- Joins the earth wires of eleven circuits and of the feeder to a panel board's steel pan.
- Two M4 threads in the pan, 44 mm apart on a level line, hold it. The datum is the point midway between them. The pan is painted, but bare under the bar.
- Breakers begin 14.5 mm below the datum, and a plastic bus cap 27.5 mm to its right. The box's side is 63.3 mm to the left, and 35 mm in front of that side must stay free for wires.
- All wires come from above: eleven of up to 6 mm² and one of 25 mm². Each needs a terminal of its own.
- An earth fault of up to 6 kA enters the bar through a circuit's clamp or from the pan, and leaves through the feeder's clamp.
- Indoors, dry, up to 40 °C.
- Yearly need: 3,000.

The free width is 27.5 + 63.3 - 35 = 56 mm. Eleven ways at 6.2 mm pitch already take 68 mm in one row, so the bar has two tiers and is 53 mm long.

Five ways lie in the low tier, 9 mm high. Six more and the feeder's lie in the high one, 24 mm high. The small ways are 4.5 mm for 6 mm² wire, with M4 screws; the feeder's is 7 mm with M6. The high ways are shifted by half a pitch, so their wires pass between the low screws or beside them. The exception is the middle low screw: the feeder's wire crosses it, so it must be tightened first.

C360 brass cuts freely, which counts with 26 holes, 12 of them tapped. The bar is sawn from rectangular stock, its step milled, then drilled and tapped in a jig. At 3,000 a year that needs no die.

Two 4.5 mm holes take the fixing screws, which press the underside onto the pan for the fault current.

The part in CadQuery (millimetres):

```python
"""Main earth bar. X points right, Y up and Z out from the pan; the origin lies on the pan's face, 4.5 mm below the datum."""

import cadquery as cq

M4 = 4
M6 = 6
M4_CLEAR = 4.5
EARTH_L = 53
EARTH_PITCH = 6.2
EARTH_FIXINGS = (-22, 22)
EARTH_TIER, EARTH_H = 9, 24
LOW_WAY_Z, HIGH_WAY_Z, EARTH_WAY, FEEDER_WAY = 3.5, 15.5, 4.5, 7
EARTH_WAYS = [(k * EARTH_PITCH, EARTH_TIER / 2, LOW_WAY_Z) for k in range(-2, 3)]
EARTH_WAYS += [(side * k * EARTH_PITCH, -EARTH_TIER / 2, HIGH_WAY_Z) for side in (-1, 1) for k in (1.5, 2.5, 3.5)]
FEEDER_EARTH = (0, -EARTH_TIER / 2, HIGH_WAY_Z)


def earth_ways(feeder):
    """Each way's place, bore and screw."""
    return [(place, EARTH_WAY, M4) for place in EARTH_WAYS] + ([(FEEDER_EARTH, FEEDER_WAY, M6)] if feeder else [])


feeder = True

bar = (
    cq.Workplane("YZ")
    .polyline([
        (-EARTH_TIER, 0),
        (EARTH_TIER, 0),
        (EARTH_TIER, EARTH_TIER),
        (0, EARTH_TIER),
        (0, EARTH_H),
        (-EARTH_TIER, EARTH_H),
    ])
    .close()
    .extrude(EARTH_L / 2, both=True)
)

for (x, y, z), size, thread in earth_ways(feeder):
    way = cq.Workplane("XZ", origin=(x, EARTH_TIER, z)).circle(size / 2).extrude(2 * EARTH_TIER)
    screw = cq.Workplane("XY", origin=(x, y, z)).circle(thread / 2).extrude(EARTH_H)
    bar = bar.cut(way).cut(screw)

fixings = (
    cq.Workplane("XY")
    .pushPoints([(x, EARTH_TIER / 2) for x in EARTH_FIXINGS])
    .circle(M4_CLEAR / 2)
    .extrude(EARTH_H)
)

result = bar.cut(fixings)
```
